- Job: shields a laser beam from dust between the Q-switch housing and the pump chamber.
- Housing: a 20 mm hole with a flat shoulder at its bottom. The outer wall is slanted, so the hole is about 3 mm deep on one side and 33 on the other.
- Chamber: a flat wall, 63 mm from that shoulder, with an 8 mm beam hole. The tube must not press on it, as the two units are set separately.
- Beam: up to 4 mm wide, on the hole's axis.
- No load; indoor air with fine dust.
- 200 a year.

The tube is held at one end only, so that the chamber and the Q-switch housing stay independent. It is glued into the housing's hole and stops 0.5 mm short of the chamber's wall: 62.5 mm long. That gap is small enough to keep most dust out, and nothing touches.

The outside is 19.9 mm, which leaves 0.1 mm for the glue. The shoulder sets the depth, and the deep side of the hole keeps the tube straight although the other side holds only 3 mm.

A 14 mm bore is wider than the chamber's 8 mm hole, so the tube never trims the beam even if it sits slightly off. The wall is then about 3 mm. I turn it from 6061, chamfer the edges by 0.5 mm so that it enters the hole without scraping off the glue, and anodise it.

The part in CadQuery (millimetres):

```python
"""Beam tube."""

import cadquery as cq

LEAD_IN = 0.5
GLUE_GAP = 0.1
CASE_Y1 = 540
Q_MID = 659
TUBE_D, TUBE_BORE, TUBE_SEAT_Y = 20, 14, 56
TUBE_L = Q_MID - TUBE_SEAT_Y - CASE_Y1 - 0.5

result = (
    cq.Workplane("XY")
    .circle((TUBE_D - GLUE_GAP) / 2)
    .extrude(TUBE_L)
    .edges("%CIRCLE")
    .chamfer(LEAD_IN)
    .faces(">Z")
    .workplane(origin=(0, 0, 0))
    .hole(TUBE_BORE)
)
```
